This plate closes the base of a 57 kg delivery robot, 28 mm above the floor. Positions are in mm from the centre, y along travel. 3,000 a year, indoors, on mopped floors.

- Castor bridges stand on it: M6 at (±182, ±90), (±182, ±118).
- Castors sweep radius 57 about (±76, ±156).
- Tyres 139 × 45 at (±190, 0), with 92 mm covers reaching in to x = ±152.5. Axle clamps 30 × 46 at (±134, 0) leave downwards.
- The 5 kg battery enters from below at (0, -14): 144 × 124, its strap 191 × 40. Its tray takes M4 at (±88, 24), (±88, -52).
- Skids, M6, at (0, ±219), (±175, ±132); one may catch 560 N.
- Suspension buffers, M6, at (±133, -68).
- M8 sensors at (20, ±216), (±146, -165); 10 mm drain at (147.5, -123.7).
- Screwdriver access at (±60, ±223), (±209, ±98), (±231, ±9).
- The floating skirt, inside radius 236, must never reach a tyre.

Nearly everything here is a hole or a window in one flat piece, so I laser-cut it from steel S500MC and zinc it. Steel puts weight where it helps the robot stand. At 6 mm the plate takes M6 threads directly, so bridges, skids and buffers need no nuts.

The outline is a 230 mm radius, which stops the skirt after about 6 mm. Each wheel window is 52 × 145 mm and stays closed on the outside. The strip left there is 14 mm wide at the axle and about 4.5 mm at the window's corners, and it keeps the skirt off the tyre.

The castors get 120 mm round cut-outs, opened to the rim. The battery window is a cross, 150 × 127 and 199 × 44 mm, so that pack and strap go up as one unit, while the tray's ends stay below the plate. A 54 mm square window under each clamp lets the wheels be changed from below.

In S235 the plate does not hold 560 N on the rear skid at (0, -219). Between the battery window and each rear castor cut-out only a strip of 18.5 × 6 mm is left, and 280 N at a lever of 132 mm twists it to about 208 MPa, where S235 yields in shear at about 136. Bending adds up to 270 MPa, which makes an equivalent stress of about 450. S500MC yields at 500 MPa, so at the same 6 mm it holds the load with about a tenth in hand.

CAD program (CadQuery, mm):

```python
"""Bottom plate."""

import math

import cadquery as cq


def mirrored(*spots):
    return [(side * x, *rest) for x, *rest in spots for side in (-1, 1)]


def corners(x, y):
    return mirrored((x, -y), (x, y))


def both_ends(spots):
    return [(-x, -y) for x, y in spots] + spots


def swung(spot, angle):
    x, y = spot
    c, s = math.cos(math.radians(angle)), math.sin(math.radians(angle))
    return (x * c - y * s, x * s + y * c)


SKIRT_SCREW_R = 231
DRIVER_WAY = 9
SKIRT_SCREWS = mirrored(*[swung((0, -SKIRT_SCREW_R), bearing) for bearing in (15, 65)])
SEAM_SCREWS = mirrored((SKIRT_SCREW_R, -9))
GUTTER_R = 192.5
GUTTER_HALF = 50
DRAIN_AT = swung((0, -GUTTER_R), GUTTER_HALF)
DRAIN_HOLE = 11
HEAVY_T = 6  # steel S500MC, for the narrow strips between battery window and rear castors
BOTTOM_R = 230
FOOT_SCREWS = mirrored((182, 90), (182, 118))
BOTH_FOOT_SCREWS = both_ends(FOOT_SCREWS)
TYRE_D = 139
TYRE_WIDE = 45
TRACK = 380
BRAKE_COVER = (92, 15)
WHEEL_WAY = (52, TYRE_D + 6, 9)  # outside it the rim of the bottom plate keeps the skirt off the wheel
CLAMP = (30, 46, 25.5)
CLAMP_X = 134
SWING_TAIL = -68
SPRING_X = 133
REBOUND_STOPS = mirrored((SPRING_X, SWING_TAIL))
CASTOR_X = 76
CASTOR_Y = 156
CASTORS = corners(CASTOR_X, CASTOR_Y)
CASTOR_SWING = 120
SKID_R = 219
SKIDS = both_ends([swung((0, -SKID_R), bearing) for bearing in (-53, 0, 53)])
BATTERY_Y = -14
TRAY_SCREWS = corners(88, 38)
BATTERY_WAY = [(150, 127), (199, 44)]  # the pack drops through the bottom plate with its tray and strap
FLOOR_SENSORS, SWITCH_HOLE = [(20, -216), (20, 216), *mirrored((146, -165))], 8.3


def holes(places, d):
    return cq.Workplane("XY").pushPoints(places).circle(d / 2).extrude(HEAVY_T)


def windows(places, width, height, r):
    return (
        cq.Workplane("XY")
        .pushPoints(places)
        .rect(width, height)
        .extrude(HEAVY_T)
        .edges("|Z")
        .fillet(r)
    )


def at_battery(spots):
    return [(x, BATTERY_Y + y) for x, y in spots]


def on_rim(edge):
    c = edge.Center()
    return math.hypot(c.x, c.y) > BOTTOM_R - 0.1 and abs(c.y) > CASTOR_Y


plate = (
    cq.Workplane("XY")
    .circle(BOTTOM_R)
    .extrude(HEAVY_T)
    .cut(holes(CASTORS, CASTOR_SWING))
    .cut(holes(corners(CASTOR_X + 12, CASTOR_Y + 42), 88))
    .edges("|Z")
    .filter(on_rim)
    .fillet(4)
)

plate = (
    plate.cut(windows(mirrored((TRACK / 2, 0)), *WHEEL_WAY))
    .cut(windows(mirrored(((TRACK - TYRE_WIDE) / 2, 0)), 2 * BRAKE_COVER[1] + 7, BRAKE_COVER[0] + 6, 4))
    # the wheels are changed through these
    .cut(windows(mirrored((CLAMP_X + 10, 0)), CLAMP[0] + 24, CLAMP[1] + 8, 4))
    .cut(holes(both_ends(SKIRT_SCREWS[2:] + SEAM_SCREWS), DRIVER_WAY))
)
for size in BATTERY_WAY:
    plate = plate.cut(windows([(0, BATTERY_Y)], *size, 2))

plate = (
    plate.cut(holes(BOTH_FOOT_SCREWS + REBOUND_STOPS + SKIDS, 6))
    .cut(holes(FLOOR_SENSORS, SWITCH_HOLE))
    .cut(holes([DRAIN_AT], DRAIN_HOLE))
    .cut(holes(at_battery(TRAY_SCREWS), 4))
)

result = plate
```
